- Carries pellets and air from a rotary joint up to a flexible hose, and stands still.
- Datum: the shoulder in the joint on which its lower end rests.
- The joint's socket is 51.0 mm wide and 21 mm deep; below the shoulder the passage is 47.6 mm. An O-ring sits 5 to 9 mm above the shoulder in a 55.7 mm groove; its section is 3 mm.
- Three clamps for 2 inch tube, each 12 mm wide, are centred 70, 93 and 116 mm up.
- Above them a hose cuff for 2 inch tube slides on by 40 mm.
- Loads: vacuum, and a 100 N tug on the hose.
- Pellets must not catch on any step.
- Pellets charge the tube. The clamps are bare metal on an earthed plate, and the charge must drain through them.
- 150 a year.

Every neighbour is made for 2 inch tube, so I take conveying tube of 50.8 x 1.6 mm. Its 47.6 mm bore continues the passage below without a step. Aluminium 6061 keeps it light.

The length follows from the stack. The top clamp ends 122 mm up. With 6 mm to spare and 40 mm for the cuff, the tube is 168 mm long.

The tug has little effect: 100 N at the top acts 52 mm above the upper clamp, and 5.2 N m on a section modulus of 2,950 mm³ is under 2 MPa.

A square sawn end would cut the O-ring on its way in. The seated ring leaves an opening of about 55.7 - 6 = 49.7 mm, and the end tapers to 49.8 mm over 2 mm. Left sharp, its edge would still be 0.1 mm too wide to clear the ring. The outer edge of both ends is therefore rounded by 0.5 mm, which leaves about 49.0 mm at the face. Both ends are alike, so it cannot be fitted upside down. The tube stays bare: anodising would insulate it from the clamps that earth it.

The model, in CadQuery:

```python
"""Fixed tube."""

import cadquery as cq

TUBE_D, TUBE_WALL = 50.8, 1.6  # 2 inch conveying tube
TUBE_BORE = TUBE_D - 2 * TUBE_WALL
TUBE_LEAD = (0.5, 2)  # taper on a tube's end that passes an O-ring
TUBE_END_R = 0.5  # rounds the taper's outer edge, which would meet the O-ring if left sharp
FIXED_TUBE_L = 168

length = FIXED_TUBE_L

step, run = TUBE_LEAD
tube = (
    cq.Workplane("XZ")
    .polyline([
        (TUBE_BORE / 2, 0),
        (TUBE_D / 2 - step, 0),
        (TUBE_D / 2, run),
        (TUBE_D / 2, length - run),
        (TUBE_D / 2 - step, length),
        (TUBE_BORE / 2, length),
    ])
    .close()
    .revolve(360, (0, 0, 0), (0, 1, 0))
    .edges(cq.selectors.RadiusNthSelector(1))
    .fillet(TUBE_END_R)
)

result = tube
```
